The end turns of a three-phase stator lie in two tiers at each end of the core, and different phases must not touch between them. Distances are from the core's face, radii from the shaft's axis. The outer tier fills radii 50.2 to 54.2, up to 18.5 mm; the inner tier fills radii 37.3 to 49.7, from 18.75 mm on. Six coils belong to each tier. The inner coils' legs rise in pairs from slots 15° apart, and the pairs repeat every 60°; the outer coils' legs do the same halfway between. Each pair of inner legs passes the inside of an outer end turn at its middle. A separate upright strip parts them there, at radii 49.95 to 50.2, 29.5° wide and from the core's face to 24 mm. At the rear, both ends of each outer coil leave its end turn straight to the rear, at radius 52.2 and 16° to either side of its middle, as leads of up to 2.2 mm. The wound stator slides into a housing of radius 57, past a shoulder of radius 56, and a rotor of radius 34.3 is then passed through it. The insulation goes on after the outer tier and before the inner one. It sees 120 °C and is varnished in; 6,000 a year.

Only 0.25 mm is free between the tiers, so this is a flat sheet of that thickness: polyester film with aramid paper on both faces, rated for 155 °C. A steel-rule die cuts it, inside and out.

It is a ring of 111 mm outside and 72 mm inside. That clears the housing by 1.5 mm, its shoulder by 0.5 mm and the rotor by 1.7 mm all round. Six notches, each 30° wide, reach out to radius 50.2 and let the pairs of inner legs rise through. Each notch spans two slot pitches, so both legs of a pair fit.

What remains does the insulating. The rim beyond radius 50.2 covers the outer end turns, and six tongues between the notches cover the outer coils' legs where they bend outward. In the notches the upright strips part the phases instead.

A solid rim would leave the outer coils' twelve ends at the rear no way through: the strips bar the way inward, and the 0.5 mm at the housing's shoulder is too little to pass outside. So the rim has twelve holes of 2.5 mm at radius 52.2, 18° to either side of each notch's middle, and the ends are threaded through them as the sheet goes on. At the ends' own 16°, only 0.9 mm of sheet would remain between a hole and the notch's corner, too little between the die's rule and its punch. At 18°, 2 mm remains between each hole and the nearest edge. The winding's designer is asked to lay the ends 2° farther over, 1.8 mm along the rim, to meet the holes. The front sheet is the same piece, and its holes stay empty.

The model, in build123d:

```python
"""Phase barrier. It lies between the two tiers: its rim covers the outer end turns, its tongues their legs. The inner coils rise through the notches, the outer coils' ends through the holes.
z = 0 is one face of the sheet, which lies 18.5 to 18.75 mm from the core's face."""

from math import cos, radians, sin
from build123d import *

FRAME = 130
SLOTS = 24
SLOT_ANGLE, COIL_SPAN = 360 / SLOTS, 3
LINER_T = 0.25
COILS = SLOTS // 2
OUTER_TURN = (50.2, 54.2, 3, 18.5)
BARRIER_D = 111
BARRIER_BORE = 72
CROSSING_ARC = 2 * SLOT_ANGLE
END_HOLE_D, END_HOLE_R, END_HOLE_ANGLE = 2.5, (OUTER_TURN[0] + OUTER_TURN[1]) / 2, 18  # for the outer coils' ends; the angle is from a notch's middle


def polar(radius, angle):
    return radius * cos(radians(angle)), radius * sin(radians(angle))


CROSSING_ANGLE = COIL_SPAN * SLOT_ANGLE / 2  # the middle of an outer end turn, where two inner coils leave their slots

with BuildSketch() as notch:
    Circle(OUTER_TURN[0])
    Polygon((0, 0), polar(FRAME, -CROSSING_ARC / 2), polar(FRAME, CROSSING_ARC / 2), align=None, mode=Mode.INTERSECT)
with BuildPart() as barrier:
    with BuildSketch():
        Circle(BARRIER_D / 2)
        Circle(BARRIER_BORE / 2, mode=Mode.SUBTRACT)
        with PolarLocations(0, COILS // 2, CROSSING_ANGLE):
            add(notch.sketch, mode=Mode.SUBTRACT)
        for side in (1, -1):
            with PolarLocations(END_HOLE_R, COILS // 2, CROSSING_ANGLE + side * END_HOLE_ANGLE):
                Circle(END_HOLE_D / 2, mode=Mode.SUBTRACT)
    extrude(amount=LINER_T)

result = barrier.part
```
